- What it does: the handle on a hand crank that drives a pipe-cutting carriage. The operator winds it in gloves at 54 to 91 rpm for minutes at a time, so it must turn freely in the crank and not rub in the hand.
- Crank arm: 7 mm thick at its end, with a reamed eye of 7 and a rounded end 12 across. The crank's radius is 55.
- Behind the arm's end at least 30 mm is free all the way round its turn, room enough for a clip or for a nut and spanner.
- Load: 12 N in normal winding; 50 N when someone leans on it, taken at 29 mm from the arm.
- Rain, grit, oily gloves.
- Two go on each carriage, so 2,000 a year.

Handle and pivot are one turned piece, so there is no separate spindle to work loose. The pivot is 6.95 mm, a running fit in the eye. A 50 N lean at 29 mm puts 1,450 N mm on it; over 33 mm³ that is 44 MPa, easy for free-cutting steel.

A groove 5 mm at its floor, just behind the arm, takes a snap-on clip. It needs no spanner and leaves a few tenths of end play, so the grip spins.

The handle is 58 mm long. An 11 mm collar runs on the arm, inside its 12 mm end. A shallow cove follows, then a belly that swells to 16 mm at 33 mm from the arm and falls away to a rounded tip, so that the hand finds its place and doesn't slide off.

All of it is a single profile for a lathe. Satin chrome resists rain and stays smooth in a glove.

The part in OpenSCAD (millimetres):

```openscad
// Grip. Turns in the crank on its own pin, behind a clip DIN 6799 5.

$fn = 96;

PLAY = 0.05;  // running fits; comes off the shaft
FLOAT = 0.2;  // end float
CRANK_T = 7;
GRIP_L = 58;
GRIP_D = 16;
GRIP_NECK_D = 9;
GRIP_PIN_D = 7;
GRIP_COVE_FROM = 3;
GRIP_COVE_TO = 16;
GRIP_BELLY_AT = 33;
GRIP_GROOVE_W = 0.8;
GRIP_CLIP_AT = -CRANK_T - 2 * FLOAT - GRIP_GROOVE_W;

pin = (GRIP_PIN_D - PLAY) / 2;
neck = GRIP_NECK_D / 2;
belly = GRIP_D / 2;
end = GRIP_CLIP_AT - 1.5;

// Centre of the circle through a, b and c
function arc_centre(a, b, c) =
    let (u = b - a, v = c - a, uu = u * u, vv = v * v)
    a + [v[1] * uu - u[1] * vv, u[0] * vv - v[0] * uu] / (2 * cross(u, v));

// Points between a and c on the arc through b, without the two ends; under half a turn
function arc(a, b, c, n = 32) =
    let (
        m = arc_centre(a, b, c),
        r = norm(a - m),
        from = atan2(a[1] - m[1], a[0] - m[0]),
        to = atan2(c[1] - m[1], c[0] - m[0]),
        sweep = (to - from + 540) % 360 - 180
    )
    [for (i = [1 : n - 1]) m + r * [cos(from + sweep * i / n), sin(from + sweep * i / n)]];

module half() {
    top = [0, GRIP_L];
    cove_from = [neck + 1, GRIP_COVE_FROM];
    cove_to = [neck + 1, GRIP_COVE_TO];
    shoulder = [neck - 0.5, GRIP_L - 3.5];

    polygon(concat(
        [
            top,
            [0, end],
            [pin - 0.4, end],
            [pin, end + 0.4],
            [pin, GRIP_CLIP_AT],
            [2.5, GRIP_CLIP_AT],
            [2.5, GRIP_CLIP_AT + GRIP_GROOVE_W],
            [pin, GRIP_CLIP_AT + GRIP_GROOVE_W],
            [pin, 0],
            [neck + 1, 0],
            cove_from
        ],
        arc(cove_from, [neck, (GRIP_COVE_FROM + GRIP_COVE_TO) / 2], cove_to),
        [cove_to],
        arc(cove_to, [belly, GRIP_BELLY_AT], shoulder),
        [shoulder],
        arc(shoulder, [neck - 1.9, GRIP_L - 1], top)
    ));
}

module grip() {
    rotate_extrude() half();
}

grip();
```
